A padded hip belt carries a backpack tool support, and this layer gives the belt its body: it spreads about 92 N of weight, 156 N in a proof test, over the wearer's hips. It lies between a 1 mm outer cover and a soft 6 mm layer on the body side. The cover is 190 mm high at the spine and tapers to 44 mm at its ends, 444 mm out to each side along the curve. Two metal nut plates, 46 mm square with 5 mm corners, lie against the cover 60 mm either side of the spine, centred 118 mm below its top edge there; plate and nuts stand 3.5 mm deep, and the screw tips reach 4 mm from the cover. The wearer must not feel them. The belt gets sweat, rain and washing, and 1,000 are needed a year.

The layer must be stiff enough to spread load, yet bend round the hips and hide the hardware. Firm foam does both. It must be closed-cell, since open cells would soak up the sweat, rain and wash water. At 4 mm it is as thick as the screw tips are deep, so nothing projects into the soft layer.

Each nut plate gets a window 47 mm square, which leaves 0.5 mm round it. The window also keeps the plate from shifting while the belt is sewn.

The outline follows the cover, with 12 mm corners at the ends so that binding tape can run round them. Lying inside the cover's curve, the core must be shorter: the belt turns 144° a side, and the core's middle lies 3 mm inside the cover's face, so each half loses 2.51 × 3 = 7.5 mm. The blank is about 873 mm long.

It is one piece across the spine, cut flat with a steel-rule die, windows included, and curved when the belt is laid up.

CAD program (CadQuery, mm):

```python
"""Belt core, curved as worn. z is up, and the wearer faces -x with his right at +y.
The origin lies in the plane of the spine, 113 mm below the cover's top edge and 38 mm behind the cover's outer face."""

from math import ceil, cos, radians, sin, tan
import cadquery as cq

PLATE_T = 2
CROWN_X, CROWN_HALF, HAT_DEPTH, HAT_SLOPE, WING_SWEEP = -26, 26, 11, 45, 15
BELT_SCREWS_AT = (25, -5)
WEB_T = 1.5
CLOTH_GAP = 2 * WEB_T  # two thicknesses of webbing lie between the belt and the back plate that it is screwed to
BELT_LAYERS = {"cover": 1, "core": 4, "foam": 6, "lining": 1}  # from outside in
BELT_BENDS = [(10, -WING_SWEEP, 90), (63, -75, 118), (36, -20, 50), (66, -34, 52)]
BELT_TOP = [(0, 113), (60, 113), (115, 113), (166, 95), (229, 86), (297, 92), (362, 108)]
BELT_END = [(444, 60), (444, 16)]
BELT_BOTTOM = [(0, -77), (60, -75), (113, -66), (208, -39), (293, -18), (385, 2)]
BELT_CORNER_R = 12
NUT_PLATE = 46
NUT_PLATE_R = 5
WING_ROOT = (CROWN_X - HAT_DEPTH, CROWN_HALF + HAT_DEPTH / tan(radians(HAT_SLOPE)))

# centre of the first bend, in plan: it brings the cover's outer face to lie along the back plate's wing
SWEEP = radians(WING_SWEEP)
FIRST_STRAIGHT, _, FIRST_R = BELT_BENDS[0]
FIRST_X = WING_ROOT[0] + ((WING_ROOT[1] - FIRST_STRAIGHT) * sin(SWEEP) - PLATE_T - CLOTH_GAP - FIRST_R) / cos(SWEEP)
BACK_X = FIRST_X + FIRST_R  # outer face of the belt's cover, at the middle of the back


class Bend:
    """One bend of a flat blank: x runs along the blank, y across it and z through its thickness."""

    def __init__(self, before, thick, start, angle, radius):
        self.before, self.start, self.angle, self.radius = before, start, angle, radius
        self.allowance = radians(abs(angle)) * (radius + thick / 2)
        self.end = start + self.allowance

    def at(self, part):
        """Where the blank lies when this part of the bend is done."""
        return (
            self.before
            * cq.Location((self.start, 0, -self.radius))
            * cq.Location((0, 0, 0), (0, 1, 0), -self.angle * part)
            * cq.Location((-self.start - self.allowance * part, 0, self.radius))
        )


def back_run(depth=0, thick=0):
    """The bends of a layer of the belt, from the middle of the back to the right; its outer face lies depth under the cloth's."""
    place = cq.Location(cq.Plane((BACK_X - depth - thick, 0, 0), (0, 1, 0), (1, 0, 0)))
    bends, tip = [], 0
    for straight, angle, radius in BELT_BENDS:
        bends.append(Bend(place, thick, tip + straight, angle, radius - depth - thick))
        place, tip = bends[-1].at(1), bends[-1].end
    return bends


def shortening(outer, inner, x):
    """How much shorter this inner layer is than the outer face, up to x."""
    return sum((a.allowance - b.allowance) * min(max((x - a.start) / a.allowance, 0), 1) for a, b in zip(outer, inner))


def rounded(edge, to, side):
    """The edge, cut short, and the arc that leads from it into the straight to that point. side: 1 if the blank lies to the left, -1 if to the right."""
    up = cq.Vector(0, 0, side)
    inward = up.cross((to - edge.endPoint()).normalized())
    first, last = edge.paramAt(0), edge.paramAt(1)
    low, high = first, last
    for _ in range(60):
        u = (low + high) / 2
        start = edge.positionAt(u, mode="parameter")
        centre = start + up.cross(edge.tangentAt(u, mode="parameter")) * BELT_CORNER_R
        if (centre - to).dot(inward) > BELT_CORNER_R:
            low = u
        else:
            high = u
    end = centre - inward * BELT_CORNER_R
    middle = centre + ((start + end) * 0.5 - centre).normalized() * BELT_CORNER_R
    return edge.trim(first, u), cq.Edge.makeThreePointArc(start, middle, end)


def belt_flat(bends, thick):
    """The right half of the core's blank."""
    belt = back_run()
    top, end, bottom = (
        [cq.Vector(x - shortening(belt, bends, x), z, 0) for x, z in row] for row in (BELT_TOP, BELT_END, BELT_BOTTOM)
    )
    top_edge = cq.Edge.makeSpline(top, tangents=[cq.Vector(1, 0, 0), cq.Vector(1, 0.28, 0)])
    bottom_edge = cq.Edge.makeSpline([*bottom, end[1]], tangents=[cq.Vector(1, 0, 0), cq.Vector(1, 0.24, 0)])
    top_edge, top_arc = rounded(top_edge, end[0], -1)
    slant, end_arc = rounded(cq.Edge.makeLine(top_arc.endPoint(), end[0]), end[1], -1)
    bottom_edge, bottom_arc = rounded(bottom_edge, end[0], 1)
    outline = cq.Wire.assembleEdges(
        [
            top_edge,
            top_arc,
            slant,
            end_arc,
            cq.Edge.makeLine(end_arc.endPoint(), bottom_arc.endPoint()),
            bottom_arc,
            bottom_edge,
            cq.Edge.makeLine(bottom[0], top[0]),
        ]
    )

    # window for the nut plate, on the straight that lies along the wing
    along = (FIRST_X - WING_ROOT[0]) * sin(SWEEP) + (WING_ROOT[1] - FIRST_STRAIGHT) * cos(SWEEP)
    window = (
        cq.Workplane("XY", origin=(bends[0].end + along + BELT_SCREWS_AT[0], BELT_SCREWS_AT[1], 0))
        .box(NUT_PLATE + 1, NUT_PLATE + 1, 4 * thick)
        .edges("|Z")
        .fillet(NUT_PLATE_R)
    )
    return cq.Workplane("XY").add(outline).toPending().extrude(thick).cut(window)


def stretch(flat, thick, start, end):
    """The part of the blank between two places along it."""
    strip = cq.Workplane("XY").box(end - start, 400, 4 * thick, centered=(False, True, True)).translate((start, 0, 0))
    return flat.intersect(strip).val()


def drape(bends, flat, thick):
    """The solids of a flat blank laid along its run: a flat piece for each straight, a loft for each bend."""
    solids, tip = [], 0
    for bend in bends:
        solids.append(stretch(flat, thick, tip, bend.start).moved(bend.before))
        steps = max(4, ceil(abs(bend.angle) / 12), ceil(bend.allowance / 12))
        sections = []
        for part in (k / steps for k in range(steps + 1)):
            x = bend.start + bend.allowance * part
            ruling = cq.Edge.makeLine(cq.Vector(x, -200, thick / 2), cq.Vector(x, 200, thick / 2))
            ends = [v.Center().y for v in flat.val().intersect(ruling).Vertices()]
            a, b = min(ends), max(ends)
            corners = [cq.Vector(x, a, 0), cq.Vector(x, b, 0), cq.Vector(x, b, thick), cq.Vector(x, a, thick)]
            sections.append(cq.Wire.makePolygon(corners, close=True).moved(bend.at(part)))
        solids.append(cq.Solid.makeLoft(sections))
        tip = bend.end
    return [*solids, stretch(flat, thick, tip, 500).moved(bends[-1].at(1))]


thick = BELT_LAYERS["core"]
bends = back_run(BELT_LAYERS["cover"], thick)
solids = drape(bends, belt_flat(bends, thick), thick)
half = solids[0].fuse(*solids[1:])

result = cq.Workplane(obj=half).mirror("XZ", union=True)
```
